- **Where it works:** on the shaft of a multistage pump, between two neighbouring impellers, whose distance it sets.
- **Datum:** the upper face of the lower impeller's hub. The underside of the next hub must lie 42.5 mm above it. Both hubs are flat 1.5 mm discs.
- **Shaft:** 16 mm, with four lengthwise grooves 4 mm wide; 2,920 rpm.
- **Fixed collar:** about 8 mm up, a sheet collar narrows to a 22 mm bore round the part. Water leaks back through this gap from stage to stage, so it should be small, but the two must not rub.
- **End load:** a nut clamps the row with about 5 kN, and the impellers above can add 1.0 kN of thrust.
- **Environment and number:** clean water to 90 °C, 24,000 a year.

Two impellers have to stay 42.5 mm apart while a nut squeezes the row with up to 6 kN. A plain tube does that, turned and bored from stainless 304 tube that stands hot water.

The ends matter most. They are faced square, because a slanting end would tilt the thin hub and bend the shaft when the nut is tightened. Chamfers of 0.3 mm keep burrs off the contact faces.

The outside is 21 mm. In the 22 mm collar this leaves 0.5 mm a side, a narrow path for the leak with room for pressed sheet that is not quite central. A thinner tube would widen the leak and load the hubs harder. As it is, each end bears on a ring from 16.7 to 20.4 mm across, so the pressure is 6,000/108 = 56 MPa, far below what 304 yields at.

The bore is 16.1 mm. It slides over the grooved shaft and stays central within 0.05 mm.

The model, in build123d:

```python
"""Spacer."""

from build123d import *

STAGE_PITCH = 44
HUB_T = 1.5
SPACER_D = 21
SPACER_L = STAGE_PITCH - HUB_T
SPACER_EDGE = 0.3
SHAFT_D = 16
SHAFT_BORE = SHAFT_D + 0.1
UP = (Align.CENTER, Align.CENTER, Align.MIN)
CUT = Mode.SUBTRACT
outer = SPACER_D
bore = SHAFT_BORE
length = SPACER_L
edge = SPACER_EDGE

with BuildPart() as ring:
    Cylinder(outer / 2, length, align=UP)
    Cylinder(bore / 2, length, align=UP, mode=CUT)
    if edge:
        chamfer(ring.edges().filter_by(GeomType.CIRCLE), edge)

result = ring.part
```
